A 2 mm round belt drives a milling spindle at up to 60,000 rpm through this pulley, with 0.018 N m, 0.035 at peak. Heights count from the upper bearing's top face. The inner ring there is 8 to 10.5 mm across, and the outer ring beside it stands still. The shaft is 7.99 mm thick and ends at 8 mm; it has two opposite flats, 0.5 mm deep, centred at 4 mm. The belt's middle runs at 9.5 mm on a radius of 7 mm. On the shaft's end sits the head of an M3 draw screw, 5.5 mm across and 3 mm high, turned with a 2.5 mm hex key; when unscrewed, it must push the tool's collet out downwards. Someone must be able to hold the shaft still meanwhile. The motor's pulley, 25 mm across, stands 25.9 mm away. 100 a year.

At this speed the pulley must be small, balanced and true. I turn it from 6061-T6, with bore and belt groove cut in one chucking. The hub is 15 mm across; its rim moves at 47 m/s, and the stress from its own spin is only about 6 N/mm².

The groove is a 40° wedge, so the belt is squeezed between its flanks and grips better than on a round floor. A 10 mm lip, 1 mm high, touches only the inner ring. Two M3 set screws face each other on the shaft's flats, which keeps the balance.

The top is closed by a 1.2 mm lid with a 3.2 mm hole for the key. The draw screw's head has 0.3 mm of play below the lid. When it is unscrewed, it bears on the lid and pushes the collet out. Between the head's 6 mm room and the groove's floor, 2.7 mm of metal remains. Two flats on the hub take a 13 mm spanner.

CAD program (CadQuery, mm):

```python
"""Spindle pulley.  A spanner on the hub holds against the hex key.

The lid keeps the draw screw captive, so that unscrewing it pushes the collet out of its taper.
The upper bearing's top face, from which the brief counts heights, lies at z = 32 here; z points up."""

import math
import cadquery as cq

JOURNAL = 8
HOLDER_H = 32
BELT_Z = 41.5
BELT_D = 2
SMALL_PULLEY_R = 7
PULLEY_TOP = 44.5
PULLEY_SCREW_Z = 36
WEDGE, WEDGE_DEPTH = 40, 1.3  # the belt's grooves: their angle, and their floor below the belt's middle
SPANNER, SPANNER_TOP = 13, 39  # flats on the spindle pulley's hub
SHAFT_TOP = 40
SPACER_D = 10
KEY_HOLE, DRAW_PLAY = 3.2, 0.3  # the draw screw's 2.5 key, and the room over its head
SCREW_D = 3
COUNTERBORE = 6
SMALL_HUB = 15
PULLEY_BORE_END = SHAFT_TOP + DRAW_PLAY
LID_Z = PULLEY_BORE_END + SCREW_D


def wedge_width(out):
    """The width of a belt's groove, this far outside the belt's middle."""
    half = math.radians(WEDGE / 2)
    return BELT_D / math.cos(half) + 2 * out * math.tan(half)


hub = HOLDER_H + 1
profile = [
    (JOURNAL / 2, HOLDER_H),
    (SPACER_D / 2, HOLDER_H),
    (SPACER_D / 2, hub),
    (SMALL_HUB / 2, hub),
    (SMALL_HUB / 2, PULLEY_TOP),
    (KEY_HOLE / 2, PULLEY_TOP),
    (KEY_HOLE / 2, LID_Z),
    (COUNTERBORE / 2, LID_Z),
    (COUNTERBORE / 2, PULLEY_BORE_END),
    (JOURNAL / 2, PULLEY_BORE_END),
]
pulley = cq.Workplane("XZ").polyline(profile).close().revolve(360, (0, 0, 0), (0, 1, 0))

belt_groove = (
    cq.Workplane("XZ")
    .polyline([
        (SMALL_PULLEY_R + out, BELT_Z + side * wedge_width(out) / 2)
        for out, side in ((-WEDGE_DEPTH, -1), (1, -1), (1, 1), (-WEDGE_DEPTH, 1))
    ])
    .close()
    .revolve(360, (0, 0, 0), (0, 1, 0))
)

flats = (
    cq.Workplane("XY", origin=(0, 0, hub))
    .pushPoints([(0, SPANNER), (0, -SPANNER)])
    .box(SMALL_HUB, SPANNER, SPANNER_TOP - hub, centered=(True, True, False))
)

set_screws = (
    cq.Workplane("YZ", origin=(0, 0, PULLEY_SCREW_Z))
    .circle(SCREW_D / 2)
    .extrude(SMALL_HUB / 2, both=True)
)

result = pulley.cut(belt_groove).cut(flats).cut(set_screws)
```
